The camera head of a small drone tilts by hand from straight down to straight ahead. You're designing its lens-side half. Datum: centre of the tilt axis, camera looking down (-z), nose toward -y, x along the axis.

The head turns on two fixed 4 mm pins whose inner ends are at x ±5.2. Each carries an O-ring of 1 mm cord at ±8.6 that must brake the head. Fixed faces at x ±10.45 limit its width. On each pin a key, x 5.4 to 6.7 and 2 mm thick, points to -y and reaches 3.6 from the axis; this half stops on it when looking ahead. The other half closes on at z = 0, with two 1.4 × 4 mm screws from its side at (±2.7, -4.6), 1 mm of each inside that half.

The module is 7 × 7 × 5.5 mm, lens at y 0.5, glued in. Its lens barrel, 3.5 mm across, stands a further 0.6 mm out of the front. Shade the lens from the sun. The ground is 16.4 below the axis. Make 100,000 a year.

Splitting the head on the tilt axis makes each bearing two half bores, so the head closes round the pins and neither half needs a side core for them. ABS takes the glue and the small screws, and the shape, with its thickest places cored, draws from a plain two-part mould.

The shell is 20.6 mm wide, 0.15 clear of each fixed face, with 1.1 mm walls. Blocks at the sides carry 4.2 mm bores. The O-ring grooves are 5.6 mm across, which leaves 0.8 mm for a 1 mm cord: a 20% squeeze, and that is the brake. Left solid, the blocks would be 3.3 mm thick on 1.1 mm walls, and with holes only as deep as the screws need, the bosses would be solid in their lower half. They would sink, mark the face and pull the bores out of round, which upsets the squeeze. So each block has a pocket from the lens face, 1 mm wide (x 8 to 9), from y -2.8 to 2.6 and 4.8 mm deep, with 1.1 mm left on each side and under the groove. The screw holes run 7.6 mm deep, down to the inner floor. Their core pins are only 1.1 mm thick, slender enough to bend, so the mould has them as loose pins that can be changed.

A rib beside each pin, with its face 1 mm from the axis, meets the key's flat when the head has turned 90°.

The module sits between two ribs 7.2 mm apart, behind a window that flares from 4.6 to 6.4 mm so that it doesn't crop the view. On the -y side, which is uppermost when looking ahead, a hood stands 3.7 mm past the face.

A thick hood along the head's -y edge, 2.7 mm past the face, would hardly shade the lens. Looking ahead, its edge would be 8.7 mm above the lens and only 3.2 mm ahead of it, so it would stop only sun that stands over 70° up. Its root would also be 3.3 mm thick and would sink. So the hood is a blade 1.1 mm thick, nearer the lens, with its lens-side edge at y -3.7. That edge is 4.2 mm above the lens and 4.2 mm ahead, which shades from 45° up, clears a picture up to 75° tall and leaves 4 mm to the ground.

The part in build123d (millimetres):

```python
"""Camera front."""

import math
from functools import cache
from build123d import *

CUT = Mode.SUBTRACT
DRAFT, SLIGHT = math.tan(math.radians(1)), math.tan(math.radians(0.6))  # on walls; on ribs and bosses
WALL = 1.1
PLAY = 0.2  # between mouldings that run on each other
PILOT_SMALL = 1.1
BOSS_SMALL = 3.2
HEAD = [(10.3, -11.1, 2.8), (10.3, 5.4, 3.2)]
HEAD_FACE = -8.7
HEAD_HOOD = -12.4
HEAD_SCREW = (2.7, -4.6)
LENS_Y = 0.5
MODULE = 7
TRUNNION_D = 4
TRUNNION_END = 5.2
KEY_T = 2
RING_X = 8.6
RING_CORD = 1
GROOVE_D = 5.6


def pair(x, y, *rest):
    """A point and its twin across the middle plane."""
    return [(x, y, *rest), (-x, y, *rest)]


def twin(solid):
    return [solid, solid.mirror(Plane.YZ)]


def both(half):
    """A symmetric outline from its +x half."""
    return [*half, *[(-p[0], *p[1:]) for p in half[::-1] if p[0]]]


def oblong(x0, x1, y0, y1, r=0):
    return [(x0, y0, r), (x1, y0, r), (x1, y1, r), (x0, y1, r)]


def outline(points, z=0.0, inset=0.0):
    """A closed wire at height z through corners (x, y) or (x, y, radius), moved in by inset."""
    if sum(a[0] * b[1] - a[1] * b[0] for a, b in zip(points, [*points[1:], points[0]])) < 0:
        points = points[::-1]
    runs = []
    for before, p, after in zip([points[-1], *points], points, [*points[1:], points[0]]):
        u, v = (Vector(*p[:2]) - Vector(*before[:2])).normalized(), (Vector(*after[:2]) - Vector(*p[:2])).normalized()
        corner = Vector(p[0], p[1], z) + Vector(-u.Y - v.Y, u.X + v.X) * (inset / (1 + u.dot(v)))
        if len(p) > 2 and p[2]:
            half, r = math.acos(u.dot(v)) / 2, max(p[2] - math.copysign(1, u.cross(v).Z) * inset, 0.2)
            runs.append([corner - u * r * math.tan(half), corner + (v - u).normalized() * (r / math.cos(half) - r), corner + v * r * math.tan(half)])
        else:
            runs.append([corner])
    edges = []
    for run, following in zip(runs, [*runs[1:], runs[0]]):
        if len(run) > 1:
            edges.append(Edge.make_three_point_arc(*run))
        edges.append(Edge.make_line(run[-1], following[0]))
    return Wire(edges)


def prism(points, *levels):
    """An outline raised through levels (z, inset)."""
    if len(levels) == 2 and levels[0][1] == levels[1][1]:
        return Solid.extrude(Face(outline(points, *levels[0])), (0, 0, levels[1][0] - levels[0][0]))
    return Solid.make_loft([outline(points, z, inset) for z, inset in levels], ruled=True)


def drafted(points, wide, narrow, inset=0.0, slope=DRAFT):
    """An outline that is true at the height wide and draws in toward the height narrow."""
    return prism(points, (wide, inset), (narrow, inset + abs(narrow - wide) * slope))


def slab(points, z0, z1, inset=0.0):
    return prism(points, (z0, inset), (z1, inset))


def across(points, x0, x1):
    """An outline in (y, z), drawn along x."""
    return slab(points, x0, x1).moved(Location(Plane.YZ))


def turned(*levels):
    """A round solid about z through levels (z, diameter)."""
    rim = [(0, 0, levels[0][0]), *[(d / 2, 0, z) for z, d in levels if d], (0, 0, levels[-1][0])]
    return Solid.revolve(Face(Wire.make_polygon(rim)), 360, Axis.Z)


def post(d, tip, root):
    """A boss of diameter d at its tip, or the pin for a hole, with its draft."""
    return turned((tip, d), (root, d + 2 * abs(root - tip) * SLIGHT))


def pilot(d, mouth, depth):
    """The hole for a thread-forming screw, with its lead-in; depth is negative downward."""
    way = math.copysign(1, depth)
    taper = abs(depth) * SLIGHT
    return turned((mouth, d + 0.4), (mouth + 0.3 * way, d + taper), (mouth + depth, d - taper))


def head_bearings():
    """Bores of the trunnions and grooves of the O-rings"""
    bore, groove = TRUNNION_D + PLAY, RING_CORD / 2 + 0.15
    return twin(turned((TRUNNION_END - 0.2, bore), (RING_X - groove, bore), (RING_X - groove, GROOVE_D), (RING_X + groove, GROOVE_D), (RING_X + groove, bore), (11, bore)).moved(Location((0, 0, 0), (0, 90, 0))))


def head_block(root):
    return twin(drafted(oblong(TRUNNION_END + 1.7, HEAD[0][0] - 0.6, -3.9, 3.7), root, 0, slope=SLIGHT))


@cache
def make_camera_front():
    deck, lean = HEAD_FACE + WALL, 1.5 * DRAFT
    with BuildPart() as front:
        add(prism(both(HEAD), (HEAD_HOOD, 0.8), (HEAD_HOOD + 0.6, -HEAD_HOOD * lean), (0, 0)))
        # Cut away on both sides, the hood is left as a thin blade across the face
        for way, y, end in ((1, -3.7, 9), (-1, -4.7, -12)):
            add(across([(y - way * 0.02, HEAD_HOOD - 1), (end, HEAD_HOOD - 1), (end, HEAD_FACE), (y + way * 0.07, HEAD_FACE, 0.3)], -11, 11), mode=CUT)
        add(drafted(both(HEAD), 0, deck, WALL, lean), mode=CUT)
        # Inside and lens window
        add(head_block(deck))
        add(twin(drafted(oblong(TRUNNION_END - 0.2, TRUNNION_END + 2, KEY_T / 2, KEY_T / 2 + 1.35), deck, -2.1, slope=SLIGHT)))
        add(head_bearings(), mode=CUT)
        add(twin(drafted(oblong(RING_X - 0.6, RING_X + 0.4, -2.8, 2.6), HEAD_FACE, -GROOVE_D / 2 - WALL, slope=SLIGHT)), mode=CUT)  # coring of the blocks
        add(twin(slab(oblong(MODULE / 2 + 0.1, MODULE / 2 + 1.7, LENS_Y - 2, LENS_Y + 2), deck, deck + 2.8)))
        with Locations(*pair(*HEAD_SCREW)):
            add(post(BOSS_SMALL - 0.2, 0, deck))
            add(pilot(PILOT_SMALL, 0, deck), mode=CUT)  # down to the floor, which cores the boss
        with Locations((0, LENS_Y)):
            add(turned((HEAD_FACE, 6.4), (deck - 0.3, 4.6), (deck, 4.6)), mode=CUT)
    return front.part


result = make_camera_front()
```
